A battery cabinet's removable cover has a separate right side; this part is the rest of it, the left side and the top. It keeps fingers of 12 mm out and lets warm air escape from two tiers of batteries, but carries no weight. The batteries give 192 V DC, so the cover must be earthed, which its screws do. Sizes are in mm from the centre line (x), the back of the plastic front (y) and the room's floor (z). The front is 187 wide and reaches from z 21 to 336. The base's flange is at x -92.5, from z 21, with tapped M3 holes at y 26, 235 and 444, z 28. The rear panel's outer face is at y 474, with tapped M4 holes at x -83, z 100 and 250; screw heads on it reach out to x -74. Frame walls end at z 334.5. Six insulating sheets, 50 wide and 126 high, are glued inside the left side to face the batteries' live blades, centred at y 130, 282 and 434, z 104.5 and 253.3. The right side's upper edge, with its outer face at x 92.5, reaches z 330 and is to be spot-welded on. The shop's brake can't close a channel deeper than it is wide. 3,000 a year.

Since it bears nothing, 1 mm mild steel is enough, punched, bent and powder coated after welding. The screws' seats are masked from the powder, or the screws couldn't earth the cover. A full U would have 315 legs on a 187 width, which the brake can't close. So the sheet forms the left side and the top, and turns down only 18 on the right. That edge overlaps the separate side by 12, room for a row of spot welds.

Each tier has its own vent band, centred at z 108 and 248.5. A band has 698 holes of 4 mm in staggered rows, with at least 1.7 of steel between them. The insulating sheets shut about a third of the holes; the rest let the air out.

At the rear a lip 17 wide lies on the panel, clear of its screw heads, and takes two M4 screws. Three countersunk holes along the bottom take M3 screws; in sheet this thin the heads stand slightly proud. The front edge stops 0.5 behind the plastic front, so the cover goes on without rubbing.

CAD program (build123d, mm):

```python
"""Cover. Left side and top, turned down on the right over the lap."""

from build123d import *

WIDTH = 187
HEIGHT = 336
CASE_L = 475
FOOT_H = 21
COVER_T = 1
BEND_R = 1.2
BEND_SHARE = 0.8  # thicker sheet is bent on this share of its thickness
COVER_PLAY = 0.5  # between the cover and the walls and bezel
M4_CLEAR = 4.5
SIDES = (-1, 1)
PANEL_Y = CASE_L - COVER_T  # outer face of the rear panel
VENT_D, VENT_COLUMNS, VENT_ROWS = 4, 47, 15
VENT_PITCH, VENT_ROW_PITCH = 8.15, 4
VENT_Y, VENT_ZS = 243, (108, 248.5)  # middles of the bands
COVER_SCREW_YS, COVER_SCREW_UP = (26, 235, 444), 7
SINK_D, SINK_HOLE = 5, 3.6  # the heads stand a little proud
LIP_W, LIP_TOP, LIP_SCREW_X, LIP_SCREW_ZS = 17, 305, 83, (100, 250)
COVER_L = PANEL_Y - BEND_R
LAP_Z = HEIGHT - 18
RETAINER_T = 2
UP = (Align.CENTER, Align.CENTER, Align.MIN)
X, Y, Z = Vector(1, 0, 0), Vector(0, 1, 0), Vector(0, 0, 1)


def facing(way, *points):
    """A place at each point, with its z axis along way."""
    return [Plane(point, z_dir=way).location for point in points]


def grid(columns, rows, pitch_u, pitch_v, u=0, v=0):
    return [(u + (i - (columns - 1) / 2) * pitch_u, v + (j - (rows - 1) / 2) * pitch_v) for i in range(columns) for j in range(rows)]


def bend_radius(t):
    return max(BEND_R, BEND_SHARE * t)


def folded(t, way, start, end, *corners):
    """Sheet t thick, bent at the corners of its middle line, from start to end along way."""
    plane = {"x": Plane.YZ.offset(start), "y": Plane.XZ.offset(-end), "z": Plane.XY.offset(start)}[way]
    with BuildPart() as strip:
        with BuildSketch(plane):
            with BuildLine():
                FilletPolyline(*corners, radius=bend_radius(t) + t / 2)
            trace(line_width=t)
        extrude(amount=end - start)
    return strip.part


def holes(places, d):
    with Locations(*places):
        Cylinder(d / 2, 2 * RETAINER_T + 0.2, mode=Mode.SUBTRACT)


def cover_screws(side):
    return [(side * WIDTH / 2, y, FOOT_H + COVER_SCREW_UP) for y in COVER_SCREW_YS]


LIP_SCREWS = [(s * LIP_SCREW_X, CASE_L, z) for s in SIDES for z in LIP_SCREW_ZS]


def cover_sheet(sheet, side):
    """Gives one side of the cover its rear lip, screw holes and vent bands."""
    x, rear = side * (WIDTH - COVER_T) / 2, CASE_L - COVER_T / 2
    bands = [Plane.YZ.offset(x - COVER_T / 2).location * Pos(VENT_Y, z) for z in VENT_ZS]
    field = (VENT_COLUMNS * VENT_PITCH, (VENT_ROWS + 1) * VENT_ROW_PITCH)
    with BuildPart() as cover:
        add(sheet)
        add(folded(COVER_T, "z", FOOT_H, LIP_TOP, (x, COVER_L - 1), (x, rear), (side * (WIDTH / 2 - LIP_W), rear)))
        holes(facing(Y, *LIP_SCREWS), M4_CLEAR)
        with Locations(facing(side * X, *cover_screws(side))):
            CounterSinkHole(SINK_HOLE / 2, SINK_D / 2, 2 * COVER_T, 90)
        with Locations(bands):
            Box(*field, COVER_T, align=UP, mode=Mode.SUBTRACT)
    vents = [Wire.make_circle(VENT_D / 2, Plane((*at, 0))) for odd in (0, 1)  # each band is one pierced face, in staggered rows
             for at in grid(VENT_COLUMNS - odd, (VENT_ROWS + 1) // 2 - odd, VENT_PITCH, 2 * VENT_ROW_PITCH)]
    band = Solid.extrude(Face(Rectangle(*field).wire(), vents), Z * COVER_T)
    return cover.part + [place * band for place in bands]


x, top = (WIDTH - COVER_T) / 2, HEIGHT - COVER_T / 2

result = cover_sheet(folded(COVER_T, "y", COVER_PLAY, COVER_L, (-x, FOOT_H), (-x, top), (x, top), (x, LAP_Z)), -1)
```
